The operator's screen of a production machine needs a front that frames the display and also holds a keyboard. Measure from the centre of the display, whose visible field is 290 × 218 mm. A sheet-steel case comes up from behind: 352 mm wide, from 155 mm below the centre to 145 mm above, with upper corners rounded to 22 mm. It will be joined permanently to this front.

The keyboard is 330 × 108 mm and 30 mm high; it lies loose below the display and mustn't slide off when the screen is swung aside on its arm. Somebody may lean on its front edge with 50 N. 60 a year, indoors.

Frame and keyboard tray are one piece of 2 mm DC01, so there is no joint where people lean. The sheet comes down the front, turns forward into a tray and ends in an upright lip 28 mm high. Front and lip hold the keyboard as the arm starts and stops; the tray's ends are open, and there friction has to do.

The tray is 118 mm deep inside for a keyboard of 108, and 368 mm wide for one of 330. Leaning on its edge with 50 N bends the root by 50 × 122 = 6.1 N m. Across 368 mm of 2 mm sheet that is 25 MPa, far below yield.

Above the tray the front narrows to 352 mm, with corners of 22 mm, so its edge meets the case along both sides and the top and can be welded to it. The window is 290 × 218 mm with 8 mm corners. It is laser cut and bent, and powder coated after welding.

The model, in CadQuery:

```python
"""Monitor bezel. The display's centre lies at x = 0, z = SCREEN_Z; z points up, and the tray reaches forward to -y."""

import cadquery as cq

SKIN = 2
CASE_W = 352
CASE_Y = (-340, -292)
CASE_Z = (1059, 1387)
SCREEN_SIZE = (290, 218)
SCREEN_Z = 1242
TRAY_FRONT = -460
TRAY_LIP = 28


def make_monitor_bezel():
    half, (z0, z1) = CASE_W / 2, CASE_Z
    back = CASE_Y[0] + SKIN

    # Folded sheet: tray lip, tray floor and screen panel
    sheet = (
        cq.Workplane("YZ", origin=(-half - 8, 0, 0))
        .polyline([
            (TRAY_FRONT, z0 + TRAY_LIP),
            (TRAY_FRONT, z0),
            (back, z0),
            (back, z1),
            (back - SKIN, z1),
            (back - SKIN, z0 + SKIN),
            (TRAY_FRONT + SKIN, z0 + SKIN),
            (TRAY_FRONT + SKIN, z0 + TRAY_LIP),
        ])
        .close()
        .extrude(CASE_W + 16)
    )
    sheet = sheet.edges("|X").filter(lambda e: abs(e.Center().z - z0 - SKIN) < 0.1).fillet(SKIN)
    sheet = sheet.edges("|X").filter(lambda e: abs(e.Center().z - z0) < 0.1).fillet(2 * SKIN)

    # Front outline: the tray is wider than the panel
    outline = (
        cq.Workplane("XZ", origin=(0, CASE_Y[1], 0))
        .polyline([
            (-half - 8, z0),
            (half + 8, z0),
            (half + 8, z0 + TRAY_LIP),
            (half, z0 + TRAY_LIP),
            (half, z1),
            (-half, z1),
            (-half, z0 + TRAY_LIP),
            (-half - 8, z0 + TRAY_LIP),
        ])
        .close()
        .extrude(CASE_Y[1] - TRAY_FRONT)
        .edges("|Y")
        .edges(">Z")
        .fillet(22)
    )

    window = (
        cq.Workplane("XZ", origin=(0, CASE_Y[1], SCREEN_Z))
        .rect(*SCREEN_SIZE)
        .extrude(CASE_Y[1] - CASE_Y[0])
        .edges("|Y")
        .fillet(8)
    )
    return sheet.intersect(outline).cut(window)


result = make_monitor_bezel()
```
